An air-cooled router spindle has a fan on the rear end of its shaft. This part guards the fan and leads its air forward into the housing. Distances run back from the housing's rear face, and sideways from the shaft's axis.

- Housing end: 68 mm wide, 55 mm high. Three air ducts a side, 27 to 32.5 mm out, 358 mm² in all.
- Fixing: two ears with M4 threads, 27.5 mm to each side, their rear faces at 10 mm. The bearing seat that carries them is 50 mm high and reaches equally far back.
- Fan: 42 mm across, from 14 to 30.5 mm, up to 24,000 rpm. The head of its central screw ends at 28.5 mm.
- A 12 mm test finger must not touch anything that moves.
- Above, a connector's flange hangs 29 mm from the axis; below, the router's plate lies at 27.5 mm.
- Air from the rear: up to 35 °C; housing: up to 50 K warmer.
- Make 3,000 a year.

Moulding forms the grille, the air guide and the screw seats in one shot. PA6-GF30 stays stiff beside a housing at 35 + 50 = 85 °C. The skirt and the roof are 2 mm thick, but the lower wall 1.5 mm, with 2° of draft on the skirt. A collar as wide as the roof's 44 mm top would make the ring round the inlet a solid 4.5 x 4.8 mm, which can sink or hold voids. So the collar that stands above the roof is only 39 mm across, which leaves it about 2 mm thick.

The skirt continues the housing's 68 x 55 mm outline, except below. There it would lie level with the router's plate, with no gap for the moulding's spread or the play of the screws. So the outside of the lower wall is set in by 0.5 mm, which leaves 1.5 mm of wall; its inside can't move with it, as it only just clears the bearing seat. A roof sloping at 30° joins it to the round inlet, and turns the air that the fan throws outward toward the ducts.

Two pillars, merged with the side walls, stand on the ears. They hold the rim 0.2 mm off the housing, so the screws clamp the pillars and do not bend the skirt. 

The inlet is 35 mm across. Its rings and bars leave roughly 560 mm² open, more than the ducts' 358 mm². The bars are 6 mm apart, and the widest opening is the 8 mm centre hole. The finger's tapered tip enters that by about 4 mm, and the fan's screw lies 6.2 mm in. The blades come nearer, 4.2 mm in, but only behind the outermost slots. These are 4 mm wide, and the tip enters them by less than 2 mm.

The part in CadQuery (millimetres):

```python
"""Fan cover. Z runs back from its rim, which lies 0.2 mm behind the housing's rear face."""

from math import cos, radians, tan
import cadquery as cq

CLEAR = {2.5: 2.9, 3: 3.4, 4: 4.5}
EDGE = 0.5
DRAFT = 2
WIDTH = 68
HEIGHT = 55
BEVEL = 1.5
SEAT_T = 10
COVER_GAP, COVER_L, CONE_TOP, CONE_ANGLE = 0.2, 36.5, 34, 30
EYE_OD, EYE_ID, GRILLE_TOP, GRILLE_T = 44, 35, 34.5, 2.5
GRILLE_RINGS, GRILLE_BARS, GRILLE_PITCH, GRILLE_BAR = ((8, 13.5), (22.5, 27)), 4, 8, 2
COVER_SCREWS, COVER_SEAT, COUNTERBORE = 55, 20.5, 7.5
COVER_WALL, PILLAR_R, PILLAR_HOLE, INSIDE_R = 2, 4.4, 5.2, 0.8
COLLAR_OD = 39  # narrower than the roof's top, to keep the ring round the inlet thin
PLATE_GAP = 0.5  # between the underside, at -Y, and the router's plate


def slope(angle):
    return tan(radians(angle))


COVER_HOLES = [(-COVER_SCREWS / 2, 0), (COVER_SCREWS / 2, 0)]


def bevelled(width, height, bevel):
    return cq.Sketch().rect(width, height).vertices().chamfer(bevel)


def screw_well(mouth, foot, seat, top):
    """A drafted screw hole and its counterbore."""
    outline = [(0, foot), (mouth, foot), (CLEAR[4], seat), (COUNTERBORE, seat),
               (COUNTERBORE + 2 * (top - seat) * slope(0.7), top), (0, top)]
    return (
        cq.Workplane("XZ")
        .polyline([(d / 2, z) for d, z in outline])
        .close()
        .revolve(360, (0, 0, 0), (0, 1, 0))
    )


def cover_body(inset=0, lift=0):
    """The drafted skirt under its cone, its underside lifted; with an inset, the room inside."""
    top = CONE_TOP - inset / cos(radians(CONE_ANGLE))
    cone = cq.Solid.makeCone(EYE_OD / 2 + top / slope(CONE_ANGLE), EYE_OD / 2, top)
    return (
        cq.Workplane("XY")
        .placeSketch(bevelled(WIDTH - 2 * inset, HEIGHT - 2 * inset - lift, BEVEL))
        .extrude(CONE_TOP + 1, taper=DRAFT)
        .translate((0, lift / 2, 0))
        .intersect(cq.Workplane(obj=cone))
    )


GRILLE_Z, PILLAR_Z = GRILLE_TOP - GRILLE_T, SEAT_T - COVER_GAP

# The room inside, rounded under the cone and clear of the screw pillars
pillars = (
    cq.Workplane("XY", origin=(0, 0, PILLAR_Z))
    .pushPoints([(-WIDTH / 2, 0), (WIDTH / 2, 0)])
    .slot2D(WIDTH - COVER_SCREWS + 2 * PILLAR_R, 2 * PILLAR_R)
    .extrude(CONE_TOP, taper=-DRAFT)
)
room = (
    cover_body(COVER_WALL)
    .faces("%CONE")
    .edges()
    .filter(lambda e: e.geomType() not in ("LINE", "CIRCLE"))
    .fillet(INSIDE_R)
    .cut(pillars)
)

# The grille across the eye
grille = (
    cq.Workplane("XY", origin=(0, 0, GRILLE_Z))
    .rarray(GRILLE_PITCH, 1, GRILLE_BARS, 1)
    .rect(GRILLE_BAR, EYE_OD)
    .extrude(GRILLE_T)
)
for inner, outer in GRILLE_RINGS:
    ring = (
        cq.Workplane("XY", origin=(0, 0, GRILLE_Z))
        .circle(outer / 2)
        .circle(inner / 2)
        .extrude(GRILLE_T)
    )
    grille = grille.union(ring)
grille = grille.intersect(
    cq.Workplane("XY", origin=(0, 0, GRILLE_Z))
    .circle(EYE_ID / 2 + 1)
    .circle(GRILLE_RINGS[0][0] / 2)
    .extrude(GRILLE_T)
)

collar = cq.Solid.makeCone(
    COLLAR_OD / 2, COLLAR_OD / 2 - 0.2, COVER_L - CONE_TOP, cq.Vector(0, 0, CONE_TOP)
)
eye = cq.Solid.makeCone(
    EYE_ID / 2 - 0.2, EYE_ID / 2, COVER_L - GRILLE_Z + 1, cq.Vector(0, 0, GRILLE_Z - 1)
)
cover = (
    cover_body(lift=PLATE_GAP)
    .union(cq.Workplane(obj=collar))
    .edges(">Z")
    .fillet(EDGE)
    .cut(room)
    .cut(cq.Workplane(obj=eye))
    .union(grille)
)
well = screw_well(PILLAR_HOLE, PILLAR_Z, COVER_SEAT, CONE_TOP)
for x, y in COVER_HOLES:
    cover = cover.cut(well.translate((x, y, 0)))

result = cover
```
